The wing of a 25 kg drone is bolted to a plywood deck, and the parachute pulls on the same bolts. This part leads that pull from the deck's left edge into the thin fuselage skin.

Datum: propeller hub, x aft, z up, y from the centre plane, in mm.

- Deck underside at z = 36; wing bolts at x = 590 and 860, y = 52.
- Skin: formed plastic 1.5 thick, doubly curved, its inside 95 to 100 from centre at deck height.
- Load: half of a 10 g parachute opening, about 1.25 kN upward.
- Leads run under the deck out to y = 75.
- Fuel tank below: top at z = 27, half width 97 with 30 radius shoulders.
- A frame across the body ends at z = 4, another starts at x = 878.
- Glue is allowed on both faces. 20 a year.

Thin sheet can't take 1.25 kN at a point, but it can over a long glue line. The part is therefore an angle, 376 mm long from x = 500 to 876, which reaches past both wing bolts.

One leg lies under the deck, 4 mm thick and 15 to 20 mm wide, narrowest at the rear. Its inner edge at y = 80 leaves the leads free. The other leg is 3 mm thick and follows the skin for 30 mm down to z = 6, just above the cross frame. Its glue area is 376 × 30 = 11,300 mm², so the shear is only 0.11 MPa. The glue under the deck is the more heavily loaded, since the pull lifts the deck off the leg: 1,250 N on about 7,100 mm² is 0.18 MPa of tension on average. It is more beside the bolts: the parachute hangs on the wing's spar at x = 645, so the front bolt takes 80% of the pull, 1,000 N. If about 100 mm of the leg carries that, the tension there is 1,000 / (100 × 20) = 0.5 MPa. Plywood stands about 1 MPa across its plies, and peel at the leg's edges comes on top. A glued sample of deck, angle and skin must therefore hold 1,500 N at one bolt before the first flight; this test is still to be done.

The horizontal leg ends 5 mm above the tank, and the other stays outside the tank's rounded shoulder.

The skin curves both ways. A folded metal angle would touch it in places and leave thick glue elsewhere. Sintered PA12 copies the curve, needs no tool and bonds well to both neighbours. The gap to the skin is drawn as 0.1 mm, but sintering alone can be 0.3% out, which is 1.1 mm over this length, so the angle is clamped to the skin in gap-filling epoxy.

CAD program (build123d, mm):

```python
"""Longeron left. An angle under the deck's edge, which spreads the wing's and the parachute's pull into the shell. Left is negative y here."""

import math
from bisect import bisect
from functools import cache
from itertools import accumulate
from build123d import *

BOND = 0.1  # epoxy line between shells, frames and ribs
HULL = [
    (14, 50, -112, 31, -55, 1.9, 2.8), (24, 62, -124, 39, -55, 1.9, 2.8), (45, 72, -134, 44, -55, 1.9, 2.8),
    (130, 85, -151, 54, -52, 2.0, 2.8), (235, 95, -160, 70, -45, 2.1, 3.0), (410, 104, -160, 94, -35, 2.3, 3.2),
    (560, 108, -160, 105, -25, 2.6, 3.2), (700, 108, -160, 103, -20, 2.6, 3.2), (780, 107, -155, 97, -18, 2.6, 3.0),
    (875, 105, -140, 88, -16, 2.5, 2.7), (1000, 99, -125, 79, -15, 2.4, 2.4), (1180, 86, -108, 70, -15, 2.2, 2.2),
    (1330, 72, -93, 59, -15, 2.1, 2.1), (1500, 54, -77, 48, -12, 2.0, 2.0), (1650, 38, -71, 34, -9, 2.0, 1.8),
    (1790, 23, -69, 18, -8, 2.0, 1.6), (1870, 14, -65, 7, -8, 2.0, 1.6)]
HULL_STEP = 30
HULL_DRAFT = 1.5
SHELL_T = 1.5
LINER = SHELL_T + BOND
DECK = (36, 8)
LONGERON = ((500, 876), 80, 30, 3)  # from and to, inner edge, depth on the shell, thickness


def polar(r, degrees):
    return r * math.cos(math.radians(degrees)), r * math.sin(math.radians(degrees))


def block(x0, x1, y0, y1, z0, z1):
    return Solid.make_box(abs(x1 - x0), abs(y1 - y0), abs(z1 - z0), Plane((min(x0, x1), min(y0, y1), min(z0, z1))))


def cut(*tools):
    add(list(tools), mode=Mode.SUBTRACT)


def trim(tool):
    add(tool, mode=Mode.INTERSECT)


def blend(table, x):
    """The row of a table at x, on curves that pass through its rows and never overshoot them."""
    xs = [r[0] for r in table]
    k = min(max(bisect(xs, x) - 1, 0), len(xs) - 2)
    rate = lambda i: [(b - a) / (xs[i + 1] - xs[i]) for a, b in zip(table[i], table[i + 1])]
    slope = lambda i: [2 * p * q / (p + q) if p * q > 0 else 0 for p, q in zip(rate(max(i - 1, 0)), rate(min(i, len(xs) - 2)))]
    h = xs[k + 1] - xs[k]
    t = (x - xs[k]) / h
    return [(1 + 2 * t) * (1 - t) ** 2 * a + t * (1 - t) ** 2 * h * p + t * t * (3 - 2 * t) * b + t * t * (t - 1) * h * q
            for a, b, p, q in zip(table[k], table[k + 1], slope(k), slope(k + 1))]


def shifted(points, by):
    """A curve moved to its left by a wall's thickness."""
    out = []
    for k, (u, v) in enumerate(points):
        (a, b), (c, d) = points[max(k - 1, 0)], points[min(k + 1, len(points) - 1)]
        step = by / math.hypot(c - a, d - b)
        out.append((u - (d - b) * step, v + (c - a) * step))
    return out


@cache
def flank(x, inset=0):
    """The right side of the fuselage at x as (y, z) points from keel to spine, with draft from the centre seam."""
    _, half, keel, spine, mid, above, below = blend(HULL, x)
    lean, points = math.tan(math.radians(HULL_DRAFT)), []
    for rise, power, turns in ((keel - mid, below, range(100, 0, -1)), (spine - mid, above, range(101))):
        for k in turns:
            c, s = polar(1, 0.9 * k)
            y = half * c ** (2 / power) if k < 100 else 0
            points.append((y, mid + (rise - math.copysign(lean * y, rise)) * s ** (2 / power)))
    points = shifted(points, inset)
    return [(0, points[0][1]), *points[1:-1], (0, points[-1][1])]


def section(x, inset=0):
    points = [Vector(x, *p) for p in flank(x, inset)]
    run = [0, *accumulate((b - a).length for a, b in zip(points, points[1:]))]
    spots = [(bisect(run, s := run[-1] * k / 18) - 1, s) for k in range(1, 18)]
    between = [points[i] + (points[i + 1] - points[i]) * ((s - run[i]) / (run[i + 1] - run[i])) for i, s in spots]
    y, z = polar(run[-1] / 18, HULL_DRAFT)
    edge = Edge.make_spline([points[0], *between, points[-1]], [(0, y, z), (0, -y, z)], parameters=list(range(19)), scale=False)
    return Wire([edge, edge.mirror(Plane.XZ)])


@cache
def hull(x0, x1, inset=0, step=HULL_STEP):
    count = max(round((x1 - x0) / step), 2)
    return Solid.make_loft([section(x0 + (x1 - x0) * k / count, inset) for k in range(count + 1)])


hand = -1

(x0, x1), inner, deep, t = LONGERON
with BuildPart() as part:
    add(block(x0, x1, hand * inner, hand * 120, DECK[0] - deep, DECK[0]))
    cut(hull(x0 - 11, x1 + 11, LINER + t) & block(x0 - 1, x1 + 1, -120, 120, -20, DECK[0] - t - 1))
    trim(hull(x0 - 10, x1 + 10, LINER))

result = part.part
```
